- Needed: 10,000 a year, for a small indoor robot, 0 to 50 °C.
- Job: hold one lithium cell on a circuit board, let it be pressed in and pulled out by hand, and guide a spring contact at each end.
- Datum: board surface under the cell's middle; x along the cell.
- Cell: 18.4 diameter, 65 long, 45 g, axis 10.1 mm up.
- Contacts: steel strips 4.6 wide, soldered to the board, one rising at each end 35.5 mm from the middle. The cell bends each back 0.75 mm. Neither may lose touch when the car is knocked.
- Board: 1.6 thick, with holes of 3.45 at (27.62, 8) and (-27.62, -8), and 2.4 at (36.13, -8). They must fix which way round the holder sits.
- A card socket's face stands 11.4 mm to the -y side. A 1.6 mm card must not fall into the gap.

Pressing the cell in by hand needs walls that flex and return, so the holder is moulded in nylon, PA6.

The cradle's radius is 9.35, 0.15 over the cell. Along the middle 48 mm its sides rise to 13.2, where the mouth is 17.7 mm wide. The 18.4 cell spreads them about 0.3 mm each and snaps under. The sides are only 0.95 thick beside the cell, which keeps them springy and the width at 20.6. That leaves 1.1 mm to the card socket.

The cradle is 65.6 long. From the middle the cell can slide 0.3 mm either way, and the holder 0.125 in its holes. That is 0.425 at most, less than the 0.75 preload, so neither contact opens as long as its strip moves freely. End walls 4.2 thick and 15.8 high are slotted for the strips. The slots are 4.9 wide, which leaves 0.15 on each side of a strip. At 4.6, the same as the strips, a strip could stick and lose the cell.

Pegs of 3.2, 3.2 and 2.15 drop into the board. The small one is on one end only, which fixes the way round. The pegs are loose in their holes and the strips pass through open slots, so with plain pegs 1.5 long the holder would come off the board when the cell is pulled out. The two 3.2 pegs are therefore 4.5 long. They stand 2.9 out under the board and are melted over there, before a cell goes in, into heads about 5 across and 1 thick, which can't pass the 3.45 holes. The small peg stays 1.5 long and plain.

The part in build123d (millimetres):

```python
"""Cell holder."""

from build123d import *

PITCH = 2.54
CELL_D = 18.4
CELL_H = 10.1
CELL_PLAY = 0.15
HOLDER_L, HOLDER_W, HOLDER_H, HOLDER_END, HOLDER_SIDE_H, HOLDER_BLEND = 77, 20.6, 15.8, 4.2, 6.8, 1.5
HOLDER_CLIP_L = 48
HOLDER_CLIP_H = 13.2
SPRING_W = 4.6
CRADLE_L = 65.6
HOLDER_PEGS = [(27.62, 8, 3.45), (-27.62, -8, 3.45), (36.13, -8, 2.4)]  # x, y and hole; the small one marks the plus end
HOLDER_PEG_L, HOLDER_PEG_PLAY = {3.45: 4.5, 2.4: 1.5}, 0.25  # length by hole; the long ones are melted over under the board
BASE = (Align.CENTER, Align.CENTER, Align.MIN)
HANGING = (Align.CENTER, Align.CENTER, Align.MAX)


def row(count, pitch=PITCH):
    """Places along x, centred on 0."""
    return [((k - (count - 1) / 2) * pitch, 0) for k in range(count)]


def both_sides(half):
    return [*half, *((-x, *rest) for x, *rest in reversed(half))]


inner, w = HOLDER_L - 2 * HOLDER_END, HOLDER_W / 2
with BuildPart() as holder:
    with BuildSketch(Plane.YZ) as end:
        Polygon(*both_sides([(w, 0), (w, HOLDER_SIDE_H), (w - 1.5, HOLDER_H - 2), (w - 6, HOLDER_H)]), align=None)
        fillet(end.vertices().group_by(Axis.Y)[-2], 2)
    extrude(amount=HOLDER_L / 2, both=True)
    with BuildSketch(Plane.XZ):
        with Locations((0, HOLDER_SIDE_H)):
            RectangleRounded(inner, HOLDER_H, HOLDER_BLEND, align=(Align.CENTER, Align.MIN))
    extrude(amount=HOLDER_W, both=True, mode=Mode.SUBTRACT)
    Box(HOLDER_CLIP_L, HOLDER_W, HOLDER_CLIP_H, align=BASE)
    with Locations((0, 0, CELL_H + CELL_PLAY)):
        Cylinder(CELL_D / 2 + CELL_PLAY, CRADLE_L, rotation=(0, 90, 0), mode=Mode.SUBTRACT)
    with Locations(*row(2, (HOLDER_L + CRADLE_L) / 2)):  # the strips' slots, then a wider window across each
        Box((HOLDER_L - CRADLE_L) / 2, SPRING_W + 0.3, HOLDER_H, align=BASE, mode=Mode.SUBTRACT)
    with Locations(*[(x, y, 6) for x, y in row(2, HOLDER_L - HOLDER_END)]):
        Box(HOLDER_END, SPRING_W + 3, 2.4, mode=Mode.SUBTRACT)
    for x, y, hole in HOLDER_PEGS:
        with Locations((x, y)):
            Cylinder((hole - HOLDER_PEG_PLAY) / 2, HOLDER_PEG_L[hole], align=HANGING)
    chamfer(holder.edges().filter_by(GeomType.CIRCLE).sort_by(Axis.Z)[:3], 0.3)  # the three pegs' tips

result = holder.part
```
